- Leads a cable out of the foot of a leg that leans 17° toward the middle of a positioning stage. The cable should leave level, on the inner side.
- Datum: the leg's axis and its joint pin, z up the leg, y toward the inner side.
- Seat: a flat at y = 14, 22.6 mm wide, which ends at z = 33. M2 threads at x = ±8, z = 13 and 29.7, usable to 5.2 mm deep.
- Behind the flat at z = 18 sits a connector with a 13 mm flange, just below the surface; this part keeps it in.
- Cable gland: M10 × 1 stud, 5 mm long, under a 13 mm flange. Its wires run on to the connector.
- The lower end dips toward the base plate as the leg leans.
- Load: hand pulls on the cable.
- Must come off with cable and gland for service.
- 900 a year, indoor use.

On a leg that leans 17°, a gland square to the leg would point the cable down at the base. The outlet is therefore a wedge whose face is tilted by 17°, which brings the cable out level.

It is milled from a 6061 block, then set on an angle plate for the slanted face and the M10 × 1 thread. The face is about 18 mm long and takes the 13 mm flange. The threaded hole runs right through to the connector. As it slants, it comes out 2.2 mm below the connector's centre and leaves the lower edge of the flange bare, but the flat back still keeps the flange in at both sides and the top.

A width of 22 mm fills the flat without overhang. Two screws pass through the thick part, with their heads in 4.3 mm recesses beside the gland. Above the gland the wedge steps down to a 3.5 mm tab, which the two upper screws hold. The lower end starts at z = 9.5 and its corners are rounded to 3 mm, as it is the end that dips. Nickel plating finishes it.

The model, in FreeCAD:

```python
"""Cable outlet."""

import math

import FreeCAD as App
import Part
from FreeCAD import Vector

CLEAR = {2: 2.4, 2.5: 2.9, 3: 3.4, 4: 4.5, 6: 6.6}
SEAM = 0.3
FORK_TOP = 33
OUTLET_FLAT, OUTLET_W, OUTLET_FROM, OUTLET_STEP, OUTLET_TAB, OUTLET_CORNER = 14, 22, 9.5, 26.5, 3.5, 3
OUTLET_TILT, GLAND_AT, GLAND_THREAD = 17, (24.5, 19), 10  # gland: y and z on the outlet's face; M10 x 1
OUTLET_SCREW_X = 8
OUTLET_SCREW_Z = (13, 29.7)
OUTLET_SEAT = 23.5
OUTLET_SPOT = 4.3
Y = Vector(0, 1, 0)

OUTLET_HOLES = [Vector(x, OUTLET_FLAT, z) for z in OUTLET_SCREW_Z for x in (-OUTLET_SCREW_X, OUTLET_SCREW_X)]


def outlet_profile():
    """Seen along the joint pin: a wedge that lets the cable out level, and a thin tab."""
    face = lambda z: GLAND_AT[0] - (z - GLAND_AT[1]) * math.tan(math.radians(OUTLET_TILT))
    tab, top = OUTLET_FLAT + OUTLET_TAB, FORK_TOP - SEAM
    return [(OUTLET_FLAT, OUTLET_FROM), (face(OUTLET_FROM), OUTLET_FROM), (face(OUTLET_STEP), OUTLET_STEP), (tab, OUTLET_STEP), (tab, top), (OUTLET_FLAT, top)]


points = [Vector(-OUTLET_W / 2, y, z) for y, z in outlet_profile()]
outlet = Part.Face(Part.makePolygon(points + points[:1])).extrude(Vector(OUTLET_W, 0, 0))

# the two bottom edges along y
corners = [
    e for e in outlet.Edges
    if abs(e.CenterOfMass.z - OUTLET_FROM) < 0.01 and abs(abs(e.CenterOfMass.x) - OUTLET_W / 2) < 0.01
]
outlet = outlet.makeFillet(OUTLET_CORNER, corners)

tilt = math.radians(OUTLET_TILT)
inward = Vector(0, -math.cos(tilt), -math.sin(tilt))
cuts = [Part.makeCylinder(GLAND_THREAD / 2, OUTLET_W, Vector(0, *GLAND_AT), inward)]
for hole in OUTLET_HOLES:
    cuts.append(Part.makeCylinder(CLEAR[2] / 2, OUTLET_W, hole, Y))
for hole in OUTLET_HOLES[:2]:
    cuts.append(Part.makeCylinder(OUTLET_SPOT / 2, OUTLET_W, Vector(hole.x, OUTLET_SEAT, hole.z), Y))
for tool in cuts:
    outlet = outlet.cut(tool)

result = outlet.removeSplitter()
Part.show(result)
```
